- Job: close the gear chamber of a 40 x 20 mm servo and carry the upper ends of its shafts. 50,000 a year, dry rooms, straight-opening mould.
- Datum: output axis, seam z = 0; case from x = -30 to 10, flat outer face at z = 12.5.
- Output bearing 7 x 11 x 3, underside at z = 9.95; a 5.9 mm shaft passes out. A horn hub turns above z = 14.5.
- Output gear, 17.5 mm over tips, top face at z = 7.0; it must not lift off its lower bearing, nor be clamped.
- Wheel, 14.4 mm, at x = -11, up to z = 9.7.
- Pin bush 5.8 x 1.7 mm at x = -11, face at z = 9.95, about 200 N at stall; 2 mm pin at x = -20, up to z = 11.6. The gear on this pin is 15.0 mm over tips from z = 1.55 to 2.95; its 5.1 mm pinion reaches z = 9.85.
- A bracket lies flat on top, held by M2 tapping screws, 4 mm deep, at (-27.4, 0) and (-20.4, ±7).
- M2 case screws, 3.5 mm heads, at x = 7.7 and -27.7, y = ±7.3.
- Six lips on the case below locate the cover: 5 mm long, 1.4 mm high, 0.05 mm inside its walls, at x = 2.5 and -22.5 on both sides and in the middle of each end.

The output gear leaves little room: 8.75 mm of tip radius in a half width of 10 mm. So the walls are 1.0 mm, in glass-filled nylon for stiffness, and the two near screw columns are cut back round the gear.

The bearing is taller than the 1.5 mm roof, so a 13.2 mm collar rises 1.4 mm above the outer face to house it and still clears the horn by 0.6 mm. The seat is 0.04 mm tight on the outer ring.

A skirt hangs from the seat to 0.15 mm above the gear. It stops the gear lifting, while the float keeps the case screws from loading the balls. It is open on one side, where the neighbouring wheel turns.

Bosses for bush and pin are tied to the bearing seat by a 3 mm rib. The case screws sit in corner recesses 2 mm deep, so their heads lie below the bracket. Two spare pilot holes flank the collar.

The model, in build123d:

```python
"""Top cover. Z counts from the far face of the case: the seam, the brief's z = 0, is at z = 27.5 here."""

import math
from collections import namedtuple
from build123d import *

CASE_L, CASE_W, CASE_H = 40, 20, 40
CASE_X = -10                          # middle of the case; the output is 10 from the near end
TOP_SEAM = 27.5
CORNER_R = 1.5
BEVEL_H, BEVEL_W = 2, 1
DRAFT, PIN_DRAFT = 0.5, 0.55
COVER_WALL = 1.0
PLATE = 1.5                           # roof
SKIN = 0.8                            # under blind holes
FIT = 0.05                            # a side, between mouldings
LEAD_IN = 0.3
INSIDE_R = 0.3                        # inside corners of the mouldings
CASE_SCREW_DX, CASE_SCREW_DY = 17.7, 7.3
CASE_SCREWS = [(CASE_X + i * CASE_SCREW_DX, j * CASE_SCREW_DY) for i in (1, -1) for j in (1, -1)]
RECESS_R, RECESS_H = 2.4, 2
COLUMN_R, BOSS_R = 1.9, 1.8           # round the case screws and the tapping screws
M2_PILOT = 1.6
PILOT_MOUTH = 0.2
PILOT_DEPTH, SPARE_DEPTH = 4.6, 4.2
CASE_HOLE = 2.1                       # at the narrow end of its draft
COLLAR_D, COLLAR_H, COLLAR_BORE = 13.2, 1.4, 6.4
COLLAR_GROOVE_D, COLLAR_GROOVE_W, COLLAR_GROOVE_H = 10.4, 1, 0.25
TOP_SPARES = [(-6.6, 8), (-6.6, -8)]
LEG_X = -20.4                         # middle of the holes in the short bracket's legs
HORN_PCD = 14                         # standard 25T disc horn: four M3 on a 14 mm circle
TOP_LEG_HOLES = [(LEG_X - HORN_PCD / 2, 0), (LEG_X, HORN_PCD / 2), (LEG_X, -HORN_PCD / 2), (LEG_X + HORN_PCD / 2, 0)]
TOP_LEG_SCREWS = TOP_LEG_HOLES[:3]    # the fourth hole lies over the wheel at x = -11 and stays empty
Bearing = namedtuple("Bearing", "bore d width split")
MR117 = Bearing(7, 11, 3, 8.4)
SLIP = 0.02
NYLON_PRESS = 0.04
TOP_BEARING_Z = 37.45
LIP_RELIEF_D = 9.4
LIP_RELIEF_H = 0.15
END_FLOAT = 0.15                      # of the output gear under the cover's skirt, so that the case screws don't load the balls
SKIRT_BORE, SKIRT_X = 11.2, -2        # the skirt is open toward the wheel at x = -11
Gear = namedtuple("Gear", "module teeth shift topped", defaults=[0])
OUTPUT = Gear(0.5, 34, -0.5)
MID_X, MOTOR_X = -11, -20
PIN_D = 2
OUTPUT_Z = 30.7
OUTPUT_T = 3.8
TOWER_ROOM_TOP = 29.3
BUSH_D = 5.8
BUSH_L = 1.7
BUSH_BOSS_D, PIN_BOSS_D, ROOF_RIB_W = 8.4, 4.4, 3
REAR_PIN_L = 9
PIN_FLOAT = 0.1
REAR_PIN_Z = TOWER_ROOM_TOP + SKIN
GEAR_CLEAR = 0.2
ON_BASE = (Align.CENTER, Align.CENTER, Align.MIN)
UNDER = (Align.CENTER, Align.CENTER, Align.MAX)


def level(z):
    return Plane.XY.offset(z)


def tip_d(gear):
    return gear.module * (gear.teeth + 2 + 2 * (gear.shift - gear.topped))


def case_outline(inset=0.0):
    with BuildSketch(mode=Mode.PRIVATE) as outline:
        with Locations((CASE_X, 0)):
            RectangleRounded(CASE_L - 2 * inset, CASE_W - 2 * inset, max(CORNER_R - inset, 1))
    return outline.sketch


def corner_squares(r):
    """The four corners of the case, from outside to r beyond each case screw."""
    reach = 8
    with BuildSketch(mode=Mode.PRIVATE) as corners:
        with Locations((CASE_X, 0)):
            with GridLocations(2 * (CASE_SCREW_DX - r) + reach, 2 * (CASE_SCREW_DY - r) + reach, 2, 2):
                RectangleRounded(reach, reach, r)
    return corners.sketch


def case_screw_holes(d):
    with BuildSketch(mode=Mode.PRIVATE) as holes:
        with Locations(*CASE_SCREWS):
            Circle(d / 2)
    return holes.sketch


def wall_bosses(points, r):
    """Screw bosses that run fully into the nearest wall."""
    with BuildSketch(mode=Mode.PRIVATE) as bosses:
        for x, y in points:
            out = Vector(0, math.copysign(r, y)) if y else Vector(-r, 0)
            with Locations(Vector(x, y) + out):
                SlotCenterToCenter(2 * r, 2 * r, rotation=90 if y else 0)
    return bosses.sketch


def bevel(part, z, height, width):
    face = part.faces().filter_by(Plane.XY).sort_by(lambda f: abs(f.center().Z - z))[0]
    chamfer(face.edges(), width, height, reference=face)


def mouth(d, size=LEAD_IN, way=1):
    """Cuts the lead-in of a hole of diameter d, which runs up (1) or down (-1) from each current location."""
    wide, narrow = d / 2 + size, d / 2
    Cone(*(wide, narrow)[::way], size, align=ON_BASE if way > 0 else UNDER, mode=Mode.SUBTRACT)


def round_room(room, rim_z):
    """Rounds every edge of a moulding's hollow except those of its open rim."""
    fillet([e for e in room.edges() if abs(e.center().Z - rim_z) > 0.01], INSIDE_R)


roof_z, recess_z = CASE_H - PLATE, CASE_H - RECESS_H
with BuildPart() as room:
    extrude(level(TOP_SEAM) * case_outline(COVER_WALL), roof_z - TOP_SEAM, taper=DRAFT)
    bevel(room, roof_z, 1.2, 0.6)
    extrude(level(TOP_SEAM) * corner_squares(COLUMN_R - 0.05), roof_z - TOP_SEAM, taper=-DRAFT, mode=Mode.SUBTRACT)
    round_room(room, TOP_SEAM)
    extrude(level(recess_z - 1) * corner_squares(RECESS_R + 0.9), PLATE + 1, mode=Mode.SUBTRACT)
    for holes, r, depth in ((TOP_LEG_SCREWS, BOSS_R, PILOT_DEPTH), (TOP_SPARES, M2_PILOT / 2 + SKIN, SPARE_DEPTH)):
        extrude(level(CASE_H - depth - SKIN) * wall_bosses(holes, r), depth + SKIN, taper=-DRAFT, mode=Mode.SUBTRACT)
    # the two near columns give way to the output gear
    with BuildSketch(level(TOP_SEAM)):
        Circle(tip_d(OUTPUT) / 2 + GEAR_CLEAR + FIT)
        add(case_outline(COVER_WALL + 2 * INSIDE_R), mode=Mode.INTERSECT)
    extrude(amount=OUTPUT_Z + OUTPUT_T + 2 * GEAR_CLEAR - TOP_SEAM, taper=DRAFT)
    # bosses of the bearing and the two gear pins, tied by a rib
    with BuildSketch(level(TOP_BEARING_Z)):
        Rectangle(-MOTOR_X, ROOF_RIB_W, align=(Align.MAX, Align.CENTER))
        for x, d in ((0, COLLAR_D), (MID_X, BUSH_BOSS_D), (MOTOR_X, PIN_BOSS_D)):
            with Locations((x, 0)):
                Circle(d / 2)
    extrude(amount=PLATE, mode=Mode.SUBTRACT)
    # a skirt keeps the output gear down, and leads the bearing to its seat
    with BuildSketch(level(TOP_BEARING_Z)):
        Circle(COLLAR_D / 2)
        Circle(SKIRT_BORE / 2, mode=Mode.SUBTRACT)
        with Locations((SKIRT_X, 0)):
            Rectangle(COLLAR_D, COLLAR_D, align=(Align.MIN, Align.CENTER), mode=Mode.INTERSECT)
    extrude(amount=OUTPUT_Z + OUTPUT_T + END_FLOAT - TOP_BEARING_Z, mode=Mode.SUBTRACT)
with BuildPart() as cover:
    extrude(level(TOP_SEAM) * case_outline(), CASE_H - TOP_SEAM, taper=DRAFT)
    bevel(cover, CASE_H, BEVEL_H, BEVEL_W)
    with Locations((0, 0, CASE_H)):
        Cylinder(COLLAR_D / 2, COLLAR_H, align=ON_BASE)
    fillet(cover.edges().group_by(Axis.Z)[-1], 0.6)
    groove_r = (COLLAR_GROOVE_W ** 2 / 4 + COLLAR_GROOVE_H ** 2) / (2 * COLLAR_GROOVE_H)
    with Locations((0, 0, CASE_H + COLLAR_H - COLLAR_GROOVE_H + groove_r)):
        Torus(COLLAR_GROOVE_D / 2, groove_r, mode=Mode.SUBTRACT)
    add(room.part, mode=Mode.SUBTRACT)
    extrude(level(recess_z) * corner_squares(RECESS_R), RECESS_H, mode=Mode.SUBTRACT)
    # bearing seat and shaft opening
    with Locations((0, 0, TOP_BEARING_Z)):
        Cylinder((MR117.d - NYLON_PRESS) / 2, MR117.width, align=ON_BASE, mode=Mode.SUBTRACT)
        Cone(SKIRT_BORE / 2, (MR117.d - NYLON_PRESS) / 2, LEAD_IN, align=ON_BASE, mode=Mode.SUBTRACT)
        Cylinder(LIP_RELIEF_D / 2, MR117.width + LIP_RELIEF_H, align=ON_BASE, mode=Mode.SUBTRACT)
        Cylinder(COLLAR_BORE / 2, 2 * MR117.width, align=ON_BASE, mode=Mode.SUBTRACT)
    for x, d, top in ((MID_X, BUSH_D - NYLON_PRESS, TOP_BEARING_Z + BUSH_L), (MOTOR_X, PIN_D + SLIP, REAR_PIN_Z + REAR_PIN_L + PIN_FLOAT)):
        with Locations((x, 0, TOP_BEARING_Z)):
            Cylinder(d / 2, top - TOP_BEARING_Z, align=ON_BASE, mode=Mode.SUBTRACT)
            mouth(d)
    for holes, depth in ((TOP_LEG_SCREWS, PILOT_DEPTH), (TOP_SPARES, SPARE_DEPTH)):
        with Locations(level(CASE_H)), Locations(*holes):
            Hole(M2_PILOT / 2, depth)
            mouth(M2_PILOT, PILOT_MOUTH, -1)
    extrude(level(TOP_SEAM) * case_screw_holes(CASE_HOLE), recess_z - TOP_SEAM, taper=-PIN_DRAFT, mode=Mode.SUBTRACT)

result = cover.part
```
